- Job: hold a rubber ring up against a floating payload plate on a drone, and stop the plate if a landing is too hard.
- Datum: z = 0 is the lower end of a fixed 8 mm stem with an M4 thread in it.
- The ring slips over the stem: 24 mm outside, 12 mm high when free, 24 N/mm. It is squeezed between this piece and the plate.
- The plate's underside is at z = 10. Around the stem it has a solid eye 34 mm across.
- In a 3 g landing the plate sinks 1.8 mm and must still float. The ring should never be squeezed by more than half.
- Load on the ring then: 91 N.
- Room: a box stands 20 mm from the stem's axis on one side. It hangs from the plate and sways with it. The plate has a 14 mm hole around the stem, filled by a rubber bush, so the sway stays under 3 mm.
- It is taken off each time the payload is changed.
- 160 a year.

The ring needs a floor, room to bulge and a hard stop around it, which together make a cup. I turn it from 6061 bar and anodise it black.

The floor is 2 mm thick. One M4 screw through a 4.5 mm hole clamps it to the stem's end, so a single screw frees the corner. The inside is 31 mm across, which leaves the ring 3.5 mm all round to bulge. The wall is 1.5 mm, so the outside is 34 mm: the rim lies wholly under the plate's eye, and 3 mm remain to the box, more than it can sway.

The rim stands 7 mm above the floor, 3 mm below the plate. The 1.8 mm of a 3 g landing therefore passes freely. At the stop the ring is squeezed by 5 of its 12 mm, under half. The lower outside edge has a 0.5 mm chamfer for the hands.

The part in FreeCAD (millimetres):

```python
"""Isolator cup. Its floor is z = 0. It carries the ring and leaves it room to bulge; its rim stops the plate's eye."""

import FreeCAD as App
import Part
from FreeCAD import Vector

CLEAR = {2.5: 2.9, 3: 3.4, 4: 4.5}  # ISO 273 medium
CARRIER_EYE = 34
BUSH_FLANGE = 10
CUP_WALL, CUP_FLOOR, CUP_EDGE, CUP_TRAVEL = 1.5, 2, 0.5, 3
CUP_DEPTH = BUSH_FLANGE - CUP_TRAVEL


def turned(profile):
    """The solid that a half section of (radius, z) sweeps about z."""
    points = [Vector(radius, 0, z) for radius, z in profile]
    face = Part.Face(Part.makePolygon(points + points[:1]))
    return face.revolve(Vector(0, 0, 0), Vector(0, 0, 1), 360)


r, bore = CARRIER_EYE / 2, CLEAR[4] / 2

result = turned([(bore, 0), (bore, -CUP_FLOOR), (r - CUP_EDGE, -CUP_FLOOR), (r, CUP_EDGE - CUP_FLOOR), (r, CUP_DEPTH), (r - CUP_WALL, CUP_DEPTH), (r - CUP_WALL, 0)])
Part.show(result)
```
